We need a round housing over the cable socket on top of a ceiling-hung robot. Take the seat on the robot's body as zero height. The seat is a recess 216.3 mm across and 2 mm deep, with six M5 threads on a 144 mm circle. From 7 mm up, the housing passes a 240 mm opening in the customer's frame.

Inside stands the socket, with a flange of 113 × 43 mm at the foot. Its plug is 93 × 60 mm and reaches 90 mm up, where it hangs from the lid. The lid is a 186 mm disc, 2 mm thick, with six M3 screws on 170 mm. Its underside must lie at 90 mm.

The fitter drives the M5 screws from above with a straight key. The housing carries only the lid and a cable conduit. The hall is dry. Build quantity is 200 a year.

The lid's ledge has to reach inward over a wider chamber, so turning this from solid would waste most of the bar. A sand casting round a core gives the hollow cheaply at 200 a year. The load is small, so I use A356 aluminium.

The barrel is 206 mm across with a 6 mm wall, which leaves 17 mm all round in the frame opening. Its foot flares to 216 mm to centre in the seat.

The upper mouth is 158 mm. The M5 heads reach out to 152.5 mm, so screws and key pass straight down. The foot's bore is 130 mm. It clears the socket flange, whose diagonal is 121 mm, and leaves metal under the screw heads.

The total height is 92 mm with a 2 mm lid recess, which puts the ledge at 90 mm. Foot, rim and bores are turned, the screw holes drilled in a jig, and the drum painted.

CAD program (FreeCAD, mm):

```python
"""Drum."""

import FreeCAD as App
import Part
from FreeCAD import Vector
from math import acos, cos, radians, sin, tan

CLEAR = {2: 2.4, 3: 3.4, 4: 4.5, 5: 5.5, 6: 6.6, 8: 9, 10: 11}
LEAD_IN = 0.5
EDGE_BREAK = 0.4  # on the castings' cut edges that a hand or cable meets
SHEET = 2
PLATE_TOP = -5
DRUM_D, DRUM_TOP, DRUM_FOOT, DRUM_FLARE, DRUM_EDGE = 206, 85, -7, 5, 3
DRUM_H = DRUM_TOP - DRUM_FOOT
DRUM_WALL, DRUM_FLANGE, DRUM_RIM, DRUM_BORE, DRUM_MOUTH, DRUM_PCD = 6, 8, 10, 130, 158, 144
LID_D = 186
LID_PCD = 170
LID_GAP = 0.6


def polar(r, angle):
    return r * cos(radians(angle)), r * sin(radians(angle))


def bolt_circle(d, count, start=0):
    return [polar(d / 2, start + 360 * i / count) for i in range(count)]


def outline(corners):
    """A face in the XZ plane through corners (x, z), or (x, z, radius) where a corner is rounded."""
    spots = [Vector(c[0], 0, c[1]) for c in corners]
    ends, edges = [], []
    for i, (corner, spot) in enumerate(zip(corners, spots)):
        if len(corner) == 2:
            ends.append((spot, spot, None))
            continue
        back = (spots[i - 1] - spot).normalize()
        on = (spots[(i + 1) % len(spots)] - spot).normalize()
        half, radius = acos(back.dot(on)) / 2, corner[2]
        middle = spot + (back + on).normalize() * (radius / sin(half) - radius)
        ends.append((spot + back * (radius / tan(half)), spot + on * (radius / tan(half)), middle))
    for (a, b, middle), (c, _, _) in zip(ends, ends[1:] + ends[:1]):
        if middle is not None:
            edges.append(Part.Arc(a, middle, b).toShape())
        if (b - c).Length > 1e-6:
            edges.append(Part.LineSegment(b, c).toShape())
    return Part.Face(Part.Wire(edges))


def spin(corners):
    """Revolves a half section (radius, z) about the z axis."""
    return outline(corners).revolve(Vector(0, 0, 0), Vector(0, 0, 1), 360)


def drum_section():
    r, land = DRUM_D / 2, PLATE_TOP - DRUM_FOOT
    inner, recess, foot, bore, mouth = r - DRUM_WALL, LID_D / 2 + LID_GAP, r + DRUM_FLARE, DRUM_BORE / 2, DRUM_MOUTH / 2
    ledge, under, e = DRUM_H - SHEET, DRUM_H - DRUM_RIM, EDGE_BREAK
    return [(bore, e), (bore + e, 0), (foot - LEAD_IN, 0), (foot, LEAD_IN), (foot, land - e), (foot - e, land), (r, land, DRUM_FLARE - e),
            (r, DRUM_H, DRUM_EDGE), (recess + e, DRUM_H), (recess, DRUM_H - e), (recess, ledge), (mouth + e, ledge), (mouth, ledge - e),
            (mouth, under + e), (mouth + e, under), (inner, under, 5), (inner, DRUM_FLANGE, 5), (bore + e, DRUM_FLANGE), (bore, DRUM_FLANGE - e)]


drum = spin(drum_section())
holes = [Part.makeCylinder(CLEAR[5] / 2, DRUM_FLANGE + 2, Vector(x, y, -1))
         for x, y in bolt_circle(DRUM_PCD, 6)]
holes += [Part.makeCylinder(3 / 2, DRUM_RIM + 2, Vector(x, y, DRUM_H - DRUM_RIM - 1))
          for x, y in bolt_circle(LID_PCD, 6)]
drum = drum.cut(holes)

result = drum
Part.show(result)
```
